This is one section of a router's vacuum table, 890 mm long (x) and 1,630 mm wide (y). The datum is its centre.

It rests on a welded frame that strays by a millimetre or so. M6 threads wait at x = 0 and ±370, y = ±765, and at x = ±425, y = 0 and ±380. The frame's walls are 5 to 6 mm thick.

A 50 mm suction pipe comes up at x = 100, y = -190, ends 10 mm above the panel's underside and seals in a 56 mm hole. Its valve passes 1,257 mm². The sheet covers the full length, from y = -816 to +708, over a 2 mm porous mat. A foam cord, 6 mm wide, must seal round the suction area.

On the edge at y = -815 a locating tab turns on an M5 screw at x = 420, with a 4 mm stop pin at x = 409.5.

Load: 400 kg over 6.4 m² of table. Cutters will sometimes touch the surface. 200 a year.

Suction has to reach the whole sheet through a surface that stays flat and can be cut without harm. Phenolic laminate does that and is routed like board. The panel is bought thicker, screwed down, then skimmed to 25 mm and grooved in place, so the frame's errors vanish from the top.

Grooves 6 mm wide and 5 mm deep run on a 50 mm grid over 750 x 1,350 mm. The grid sits 40 mm toward the locating edge, so the cord's groove around it lies 50 mm inside the sheet's far edge.

Four deeper grooves, 19 x 12 mm, cross at the port. Their eight arms join in pairs at the four crossings beside the port. There each pair passes between two corners 19 x √2 = 26.87 mm apart, which gives 4 x 26.87 x 12 = 1,290 mm², just over the valve's 1,257 mm². Grooves 14 mm wide would look sufficient, as their eight arms give 8 x 14 x 12 = 1,344 mm², but their crossings would pass only 4 x 19.8 x 12 = 950 mm², 24% less than the valve.

The twelve screw holes are 9 mm for M6, to take up the frame's errors. Their counterbores, 14 mm deep, put a 3 mm washer and 6 mm head 5 mm below the surface, out of the cutter's way.

The model, in build123d:

```python
"""Table panel. The origin is the middle of its underside."""

from typing import NamedTuple
from build123d import *

PX = (1, 0, 0)
NY = (0, -1, 0)
NZ = (0, 0, -1)
BOTH = (-1, 1)
PITCH = {3: 0.5, 4: 0.7, 5: 0.8, 6: 1, 8: 1.25, 10: 1.5, 12: 1.75, 20: 2.5}  # ISO 261
THICK_WASHER_6 = (6.4, 17, 3)
WASHER_5 = (5.3, 10, 1)
SPRING_PIN = (2.4, 4, 16)
LEAD_IN = 0.5
TABLE_L = 3900
TABLE_W = 1630
TABLE_T = 25
PANEL_L, PANELS = 890, 3
REAR_PANEL_L = TABLE_L - PANELS * PANEL_L
PANEL_SCREWS, JOINT_SCREWS, JOINT_EDGE = {PANEL_L: (-370, 0, 370), REAR_PANEL_L: (-540, -180, 180, 540)}, (-380, 0, 380), 20
GRID, GROOVE_W, GROOVE_DEPTH, GASKET_OUT, GASKET_R = 50, 6, 5, 20, 8  # the vacuum grid under the mats
GRID_W, GRID_L = 1350, {PANEL_L: 750, REAR_PANEL_L: 850}
GRID_Y, GRID_X = -40, {PANEL_L: 0, REAR_PANEL_L: 100}  # a 3658 x 1524 sheet on the stops covers every gasket
FEEDER_W, FEEDER_DEPTH = 19, 12  # the four crossings at each port pass 1290 mm2, just over what its DN40 valve does
SHEET_STOP = (35, 20, 4)
SHEET_STOP_X = (310, 420, 180)
SHEET_STOP_PIN = 10.5
BASE_HALF = 825
SIDE_W = 120
SIDE_Y = BASE_HALF - SIDE_W / 2
OPENING_Y = (-480, -190, 190, 480)
HEADER_Y = OPENING_Y[1]
PORT_X = 100
PORT_D = 56


class Holes(NamedTuple):
    """Like holes that start at points and run along way. sink is a counterbore's diameter and depth."""

    kind: str
    d: float
    points: list
    way: tuple
    depth: float
    blind: bool = False
    sink: tuple = (0, 0)
    pitch: float = 0

    @property
    def drilled(self):
        """The depth of a blind thread's core hole."""
        return self.depth + 3 * self.pitch

    @property
    def from_behind(self):
        return self._replace(points=[tuple(Vector(p) + Vector(self.way) * self.depth) for p in self.points], way=tuple(-c for c in self.way))


def tapped(size, points, way, depth, blind=False, pitch=None):
    return Holes("tapped", size, points, way, depth, blind, pitch=pitch or PITCH[size])


def grid(xs, ys, z=0):
    return [(x, y, z) for x in xs for y in ys]


def pair(half, middle=0):
    return (middle - half, middle + half)


def row(count, pitch):
    return [(k - (count - 1) / 2) * pitch for k in range(count)]


def middle(ends):
    return (ends[0] + ends[1]) / 2


STANDING = (Align.CENTER, Align.CENTER, Align.MIN)


def drill(table):
    """Cuts a table of holes into the part being built."""
    for holes in table.values():
        with Locations(*[Plane(p, z_dir=holes.way) for p in holes.points]):
            Cylinder(holes.d / 2, holes.depth, align=STANDING, mode=Mode.SUBTRACT)
            if holes.sink[1]:
                Cylinder(holes.sink[0] / 2, holes.sink[1], align=STANDING, mode=Mode.SUBTRACT)
            if holes.blind and holes.pitch:
                Cylinder((holes.d - holes.pitch) / 2, holes.drilled, align=STANDING, mode=Mode.SUBTRACT)
            if holes.kind in ("bored", "reamed"):
                Cone(holes.d / 2 + LEAD_IN, holes.d / 2, LEAD_IN, align=STANDING, mode=Mode.SUBTRACT)


def outline(corners, plane=Plane.XY):
    """A sketch through corners (x, y) or (x, y, radius)."""
    if sum(a[0] * b[1] - a[1] * b[0] for a, b in zip(corners, [*corners[1:], corners[0]])) < 0:
        corners = corners[::-1]
    with BuildSketch(plane) as sketch:
        Polygon(*[c[:2] for c in corners], align=None)
        for x, y, radius in (c for c in corners if len(c) > 2):
            fillet(sketch.vertices().sort_by_distance((x, y, 0))[0], radius)
    return sketch.sketch


def oblong(xs, ys, *radius):
    return [(xs[0], ys[0], *radius), (xs[1], ys[0], *radius), (xs[1], ys[1], *radius), (xs[0], ys[1], *radius)]


def gasket_section(length, z):
    with BuildSketch(Plane((GRID_X[length], GRID_Y, z))) as sketch:
        for side, mode in ((1, Mode.ADD), (-1, Mode.SUBTRACT)):
            RectangleRounded(GRID_L[length] + 2 * GASKET_OUT + side * GROOVE_W, GRID_W + 2 * GASKET_OUT + side * GROOVE_W, GASKET_R + side * GROOVE_W / 2, mode=mode)
    return sketch.sketch


STOP_PIN_DEPTH = SPRING_PIN[2] - WASHER_5[2] - SHEET_STOP[2]


def side_stop(x):
    return Plane((x, -TABLE_W / 2, TABLE_T / 2), x_dir=PX, z_dir=NY)


def panel_holes(length, joints, stops):
    """joints: the ends that lie on a cross member; stops: where sheet stops turn on its edges."""
    points = grid(PANEL_SCREWS[length], pair(SIDE_Y), TABLE_T) + grid([end * (length / 2 - JOINT_EDGE) for end in joints], JOINT_SCREWS, TABLE_T)
    table = {
        "screws": Holes("drilled", 9, points, NZ, TABLE_T, sink=(THICK_WASHER_6[1] + 3, 14)),  # wide for M6, as the welded base strays
        "port": Holes("cut", PORT_D, [(PORT_X, HEADER_Y, TABLE_T)], NZ, TABLE_T),
    }
    for name, stop in zip(("side stop", "end stop"), stops):
        table[name] = tapped(5, [tuple(stop.origin)], tuple(-stop.z_dir), 12, blind=True)
        table[f"{name} pin"] = Holes("drilled", SPRING_PIN[1], [tuple(stop.origin - stop.x_dir * SHEET_STOP_PIN)], tuple(-stop.z_dir), STOP_PIN_DEPTH + 2, blind=True)
    return table


FRONT_STOP, MIDDLE_STOP, REAR_STOP = map(side_stop, SHEET_STOP_X)
TABLE_PANEL_HOLES = panel_holes(PANEL_L, BOTH, [MIDDLE_STOP])


def feeders(length):
    """The ends of the four deep grooves that cross at a zone's port and meet all the others."""
    along = [grid(pair(GRID_L[length] / 2, GRID_X[length]), [y], TABLE_T) for y in pair(GRID / 2, HEADER_Y)]
    return along + [grid([x], pair(GRID_W / 2, GRID_Y), TABLE_T) for x in pair(GRID / 2, PORT_X)]


length = PANEL_L
holes = TABLE_PANEL_HOLES

top = Plane((GRID_X[length], GRID_Y, TABLE_T))
field = outline(oblong(pair((GRID_L[length] + GROOVE_W) / 2), pair((GRID_W + GROOVE_W) / 2), GROOVE_W / 2), top)
lands = [Wire.make_rect(GRID - GROOVE_W, GRID - GROOVE_W, Plane(top.origin + p)) for p in grid(row(GRID_L[length] // GRID, GRID), row(GRID_W // GRID, GRID))]
with BuildPart() as panel:
    Box(length, TABLE_W, TABLE_T, align=STANDING)
    drill(holes)
    extrude(gasket_section(length, TABLE_T), amount=-GROOVE_DEPTH, mode=Mode.SUBTRACT)
    with BuildSketch(Plane.XY.offset(TABLE_T)):
        for ends in feeders(length):
            SlotCenterPoint(tuple(map(middle, zip(*ends)))[:2], ends[1][:2], FEEDER_W)
    extrude(amount=-FEEDER_DEPTH, mode=Mode.SUBTRACT)
    extrude(Face(field.wire(), lands), amount=GROOVE_DEPTH, dir=NZ, mode=Mode.SUBTRACT, clean=False)

result = panel.part
```
